- Carries filtered air from the side of a robot vacuum's dust bin to the fan beside it.
- Datum: the fan's axis and the fan's top face; "forward" is toward the bin.
- Fan inlet: a spigot 24 mm across and 4.4 mm high, bore 21.5 mm. A foam ring seals round it and needs a gap of 2.5 to 2.9 mm above the fan.
- Bin outlet: 44.8 mm wide, from 15.4 mm on one side of the axis to 29.4 mm on the other, and from 4 to 11 mm up. Foam 3 mm thick seals it, glued to a face 32.7 mm forward.
- Robot's shell: ceiling 15.6 mm up; a stop 17 mm behind the axis. Its round wall has a radius of 158.5 mm about a point 101.5 mm forward and 79.1 mm toward the outlet's short side.
- Suction: 4,000 Pa. Clean air, indoors.
- 60,000 a year.

There is little height, so the duct is flat and wide. Its mouth is 48 × 11.6 mm outside with 1.6 mm walls. The opening of 44.8 × 8.4 mm is 376 mm², just over the fan's 363 mm², so the mouth doesn't throttle it; the bin's outlet, 44.8 × 7 mm or 314 mm², is tighter.

Toward the far end it narrows to about 35 mm, because a full-width end would hit the round shell. A flange 1.3 mm wide round the mouth carries the foam. A 24.3 mm hole in the floor drops over the spigot.

The fan's foam ring pushes the duct up, so two ribs on the roof bear on the shell's ceiling; the stop behind takes the push of the bin's seal. No screws are needed. The ribs' tops run level, 15.6 mm above the fan from end to end; only their sides have draft. With a draft of 0.5° on the tops too, the ribs would touch the ceiling only at the mouth and lie 0.4 mm below it at the far end. The foam could tilt the duct up by that much, and the gap over the fan would reach 3.3 mm there, 0.4 mm too much. Level tops keep it to 2.9 mm.

ABS suits it. At 4,000 Pa a roof panel 45 mm square and 1.6 mm thick sees about 1 MPa. The tapering walls let the core draw out of the mouth, and one slide forms the hole.

The part in CadQuery (millimetres):

```python
"""Duct. Leads from the bin's outlet over the fan's inlet.

x runs across the mouth toward the outlet's long side, y up, z forward to the bin.
The fan's axis stands at x = 70, z = -108; its top face is at y = 57.4.
"""

import math
import cadquery as cq

WALL = 2
THIN = 1.6  # wall of the duct, and thickness of its flange
DRAFT = 0.5
PLAY = 0.3  # between mouldings that pass each other
TOP = 77
CEILING = TOP - 2 * WALL  # under the top shell
DUCT_X, DUCT_Y, DUCT_Z, DUCT_END_Y, DUCT_FLANGE = (-125, -75.3), (53, 101), (59.8, 71.4), 88, 1.3
FAN_AT = (-108, 70)
FAN_INLET = 28


def lean(height):
    return height * math.tan(math.radians(DRAFT))


def rect(x0, x1, y0, y1, r, z):
    sketch = cq.Sketch().rect(x1 - x0, y1 - y0).vertices().fillet(r).reset()
    return sketch.moved(cq.Location(cq.Vector((x0 + x1) / 2, (y0 + y1) / 2, z)))


def duct_mouth(inset):
    return rect(
        DUCT_Y[0] + inset, DUCT_Y[1] - inset, DUCT_Z[0] + inset, DUCT_Z[1] - inset, 2.5 - inset, DUCT_X[1]
    )


drop = lean(DUCT_X[1] - DUCT_X[0]) + 0.05


def shape(inset):
    end = rect(
        DUCT_Y[0] + drop + inset,
        DUCT_END_Y - inset,
        DUCT_Z[0] + drop + inset,
        DUCT_Z[1] - drop - inset,
        2.5 - inset,
        DUCT_X[0] + inset,
    )
    return cq.Workplane("XY").placeSketch(duct_mouth(inset), end).loft(ruled=True)


# carries the whole width of the seal
flange = cq.Workplane("XY").placeSketch(duct_mouth(-DUCT_FLANGE)).extrude(-THIN, taper=DRAFT)

duct_hole = (
    cq.Workplane("XZ", origin=(FAN_AT[1], DUCT_Z[0] + 3, FAN_AT[0]))
    .circle((FAN_INLET - 4 + PLAY) / 2)
    .extrude(33)
)

# ribs bear on the shell's ceiling, so that the fan's seal stays squeezed
rib_bottom, rib_top = DUCT_Z[1] - 1.2, CEILING + 1
ribs = (
    cq.Workplane("XY", origin=(FAN_AT[1], (rib_bottom + rib_top) / 2, DUCT_X[1]))
    .pushPoints([(-9, 0), (9, 0)])
    .rect(2, rib_top - rib_bottom)
    .extrude(DUCT_X[0] + 1 - DUCT_X[1], taper=DRAFT)
)

# trims the ribs' tops level, without draft
trim = cq.Workplane("XY", origin=(DUCT_Y[0], CEILING, DUCT_X[0])).box(
    DUCT_Y[1] - DUCT_Y[0], TOP - CEILING, -DUCT_X[0], centered=False
)

result = shape(0).union(flange).cut(shape(THIN)).cut(duct_hole).union(ribs).cut(trim)
```
